- Mounts a whip aerial under the tubular bar of a drone's flight logger.
- Bar: 25 mm outside, 1 mm wall, with a 6.5 mm hole in its underside for the aerial's lead. The mount slides on from the bar's end.
- Aerial: 14 g, about 135 mm long, with an M6 stud 7 mm long and a round foot 10 mm across. The lead leaves through the stud.
- The foot sits 20 mm below the bar's axis, in line with the hole.
- Load: shocks of three times gravity, about 0.4 N, and brushes with grass.
- One for each aircraft, 300 a year.

An M6 thread cut in the bar's 1 mm wall would have a single turn. The stud needs a thicker seat, and a ring round the bar gives one without weakening the tube.

The ring is 31 mm across and 11 mm long, just wider than the aerial's foot. Its bore is 25.3 mm, which leaves 0.15 mm all round for adhesive. The bond covers about 850 mm², ample for such a light aerial.

Toward the aerial the outline runs in two straight flanks to a flat seat, 11 mm wide and 20 mm from the bar's axis. The M6 thread goes through from this seat to the bore, 7.3 mm long. It takes the whole stud and opens over the bar's hole, so the lead runs straight into the tube.

At this number the ring is milled from 6061 and anodised.

CAD program (CadQuery, mm):

```python
"""Whip ring."""

from math import acos, atan2, cos, hypot, sin
import cadquery as cq

GLUE = 0.15  # bond line round a raw tube
BAR_D = 25
STUD_D = 6
WHIP_D = 11
WHIP_RING_D = 31
WHIP_RING_L = 11
WHIP_SEAT = 20

WHIP_RING_BORE = BAR_D + 2 * GLUE


def whip_ring_outline(plane):
    """The ring, drawn out toward -x into a flat seat."""
    radius = WHIP_RING_D / 2
    corner = (-WHIP_SEAT, WHIP_D / 2)
    angle = atan2(corner[1], corner[0]) - acos(radius / hypot(*corner))
    x, y = radius * cos(angle), radius * sin(angle)
    return (
        cq.Workplane(plane)
        .moveTo(*corner)
        .lineTo(x, y)
        .threePointArc((radius, 0), (x, -y))
        .lineTo(corner[0], -corner[1])
        .close()
    )


ring = whip_ring_outline(cq.Plane(origin=(0, 0, 0), xDir=(0, 0, 1), normal=(1, 0, 0))).extrude(WHIP_RING_L / 2, both=True)
ring = ring.cut(cq.Workplane("YZ").circle(WHIP_RING_BORE / 2).extrude(WHIP_RING_L, both=True))
ring = ring.cut(cq.Workplane("XY").circle(STUD_D / 2).extrude(-WHIP_SEAT))

result = ring
```
